For a fixed welding table we need the rail under each short side of the top. It ties two legs together and supports the top's edge.

The legs are 70 mm square, with their inner faces 744 mm apart. The top's underside is the upper limit; there is nothing below to hit. Assume the worst: a 500 kg frame set down on the middle of one such rail. The table also carries the welding current back to the source, through the top and legs, so the whole frame stays unpainted. It sits in a shop with spatter and damp air, and should not rust. We build 24 of these rails a year.

Unpainted and rust-free leaves stainless steel as the plain answer. I use 304 hollow section, 60 x 120 x 4 mm, sawn to 744 mm to fit between the legs.

The 500 kg frame on the middle gives 4,905 x 0.744 / 4 = 912 N m. With a section modulus of about 40,000 mm³, that is 23 MPa. The 120 mm height does more than carry the load: its long weld to each leg stiffens the corner, so the table does not rack when a part is pushed across it.

At 60 mm wide, it stays 5 mm inside each side of the 70 mm leg, so the welds do not stand proud. Both ends are plain square cuts.

The model, in CadQuery:

```python
"""Short apron: x along the rail from its middle, z up from the floor. The top's underside is at z = 548."""

import cadquery as cq

TUBE_WALL = 4
TABLE = (900, 1740)
TABLE_TOP = 560
TABLE_T = 12
TABLE_LEG = 70
APRON_H = 120
TABLE_INSET = 8


def hollow_section(length, w, h, wall):
    """Cold-formed tube, the radius of its outside corners twice the wall."""
    outside = cq.Workplane("XY").box(length, w, h).edges("|X").fillet(2 * wall)
    inside = cq.Workplane("XY").box(length, w - 2 * wall, h - 2 * wall).edges("|X").fillet(wall)
    return outside.cut(inside)


TABLE_UNDER = TABLE_TOP - TABLE_T
half = TABLE[0] / 2 - TABLE_INSET - TABLE_LEG / 2

result = hollow_section(2 * half - TABLE_LEG, 60, APRON_H, TUBE_WALL).translate((0, 0, TABLE_UNDER - APRON_H / 2))
```
